The cage carries the induced current that turns a 1.5 kW, two-pole induction motor.

- It fills the rotor core, which is 72 mm long. The core has 16 closed slots between 24 and 33.2 mm diameter, separated by teeth 2 mm wide. The slots have 1 mm corners and twist 20° from end to end.
- The cage joins all the slots electrically at both ends.
- The core's outside is ground to 34.4 mm after the cage is in place. The wheel must not meet the cage.
- The rotor slides into the motor through a 35 mm bore. A shaft up to 23 mm across passes through the cage's ends.
- At least 40 mm is free beyond each end of the core.
- The field turns at 24,000 rpm. Speed may drop by 8% at full load.
- Our die casters cannot supply pure aluminium.
- Yearly need: 4,000.

Resistance decides this part, because it sets how far the speed drops. Pure aluminium would conduct better but is not available, so I cast A380 and make the sections large. I estimate 5% slip, to be tested; the cage then loses 0.05/0.95 × 1,500 = 79 W.

The metal is die-cast straight into the stack of laminations. This fills the twisted slots, which a straight bar could not enter, and joins bars and rings without a contact. Each bar has about 16 mm² of section.

With two poles and 16 bars, a ring carries 1/(2 sin 11.25°) = 2.6 times a bar's current. Each ring is therefore 15 mm long, with about 65 mm² of section.

At the core the rings measure 23.6 mm inside and 33.6 mm outside. That covers the bars' ends, clears the shaft by 0.3 mm a side and stays 0.4 mm below the ground core. Their sides lean 2.5° to leave the die. Spin stress is small: 2,700 × 42² is about 5 MPa at the rim.

The part in FreeCAD (millimetres):

```python
"""Rotor cage."""

import math

import FreeCAD as App
import Part
from FreeCAD import Vector

STACK = 72
SLOTS = 18
BARS, SKEW, ROTOR_TOOTH = 16, 360 / SLOTS, 2  # closed slots, skewed by one stator slot
BAR_ID, BAR_OD, BAR_R = 24, 33.2, 1  # bars and rings are sized for die-casting alloy: 1.2 ohm a phase when hot
RING_ID, RING_OD, RING_L = 23.6, 33.6, 15  # end rings

Z = Vector(0, 0, 1)


def turned(outline):
    """Revolves an outline of (diameter, z) about z."""
    points = [Vector(d / 2, 0, z) for d, z in outline]
    half = Part.Face(Part.makePolygon(points + points[:1]))
    return half.revolve(Vector(), Z, 360)


def polar(radius, angle):
    return Vector(radius * math.cos(angle), radius * math.sin(angle), 0)


def bar_outline():
    """One slot, centred on the x axis, with its corners rounded."""
    tooth = math.pi / BARS  # direction of the next tooth's centreline
    to_flank = polar(1, tooth + math.pi / 2)
    corners = []
    for radius, side in ((BAR_OD / 2 - BAR_R, 1), (BAR_ID / 2 + BAR_R, -1)):
        angle = tooth - math.asin((ROTOR_TOOTH / 2 + BAR_R) / radius)
        centre = polar(radius, angle)
        to_rim = polar(side, angle)
        to_middle = (to_rim + to_flank).normalize()
        corners.append([centre + d * BAR_R for d in (to_rim, to_middle, to_flank)])
    outer, inner = corners
    outer_low, inner_low = [[Vector(p.x, -p.y, 0) for p in corner] for corner in corners]
    curves = [
        Part.Arc(outer_low[0], Vector(BAR_OD / 2, 0, 0), outer[0]),
        Part.Arc(outer[0], outer[1], outer[2]),
        Part.LineSegment(outer[2], inner[2]),
        Part.Arc(inner[2], inner[1], inner[0]),
        Part.Arc(inner[0], Vector(BAR_ID / 2, 0, 0), inner_low[0]),
        Part.Arc(inner_low[0], inner_low[1], inner_low[2]),
        Part.LineSegment(inner_low[2], outer_low[2]),
        Part.Arc(outer_low[2], outer_low[1], outer_low[0]),
    ]
    return Part.Wire([curve.toShape() for curve in curves])


def skewed_bars():
    """The rotor's slots, between teeth of even width."""
    spine = Part.Wire([Part.makeLine(Vector(), Vector(0, 0, STACK))])
    guide = Part.makeHelix(STACK * 360 / SKEW, STACK, 1)
    sweep = Part.BRepOffsetAPI.MakePipeShell(spine)
    sweep.setAuxiliarySpine(guide, True, 0)
    sweep.add(bar_outline())
    sweep.build()
    sweep.makeSolid()
    bar = sweep.shape()
    return [bar.rotated(Vector(), Z, (i + 0.5) * 360 / BARS) for i in range(BARS)]


def end_rings():
    lean = 2 * RING_L * math.tan(math.radians(2.5))
    ring = turned([(RING_ID, 0), (RING_ID + lean, -RING_L), (RING_OD - lean, -RING_L), (RING_OD, 0)])
    return [ring, ring.mirror(Vector(0, 0, STACK / 2), Z)]


lower, upper = end_rings()
cage = lower.multiFuse([upper] + skewed_bars())

result = cage
Part.show(result)
```
